Design the core that carries torque along the crossbar of a three-pole breaker. Positions are from its middle, the same both ways.

Two driving cranks, 4 mm thick, are welded on from 3.6 to 7.6 mm. Outside them, cast epoxy covers the core out to 192 mm. The epoxy is 25 mm square, except for round journals of 23.7 mm diameter from 55 to 82.8 mm. Grooves for the carriers' screws come within 11.75 mm of the axis, in one flat side.

Contact carriers at 32, 106 and 170 mm each take 14 Nm. Contacts press 88 mm from the axis, and the outermost may lag the cranks by no more than 0.5 mm there. Keep at least 2.5 mm of epoxy everywhere over the core; the poles are at 690 V. Plan for 2,000 a year.

Stiffness comes first, and the cranks must be welded, so the core is S355 steel. Square bar, 18 mm across, keys itself in the epoxy and in the cranks. It leaves 3.5 mm of cover on the flats and 2.75 mm under the screw grooves; a 20 mm bar would leave only 1.75 mm there.

Each side carries 42 Nm next to its crank, about 35 MPa in shear. Taking an average of 28 Nm over 162 mm, the twist is 28,000 × 162 / (80,000 × 14,800) = 0.004 rad. The outermost contacts lag by 0.34 mm.

The square's corners reach 12.3 mm from the axis, which is outside the 11.85 mm radius of the journals. So I turn a neck of 17.8 mm diameter from 51 to 87 mm on each side, leaving 2.95 mm of epoxy in the journal. The bar is sawn 374 mm long, which buries each end 5 mm deep.

CAD program (CadQuery, mm):

```python
"""Crossbar core."""

import cadquery as cq

HANDS = (-1, 1)
STEEL_SQUARE = 18
STEEL_L = 374
NECK_D = 17.8
NECK_X = (51, 87)
square = STEEL_SQUARE
corner = 1
length = STEEL_L
neck = NECK_D
between = NECK_X

part = cq.Workplane("XY").box(square, square, length).edges("|Z").fillet(corner)
for s in HANDS:
    ring = (
        cq.Workplane("XY")
        .workplane(offset=s * between[0])
        .circle(square)
        .circle(neck / 2)
        .extrude(s * (between[1] - between[0]))
    )
    part = part.cut(ring)

result = part
```
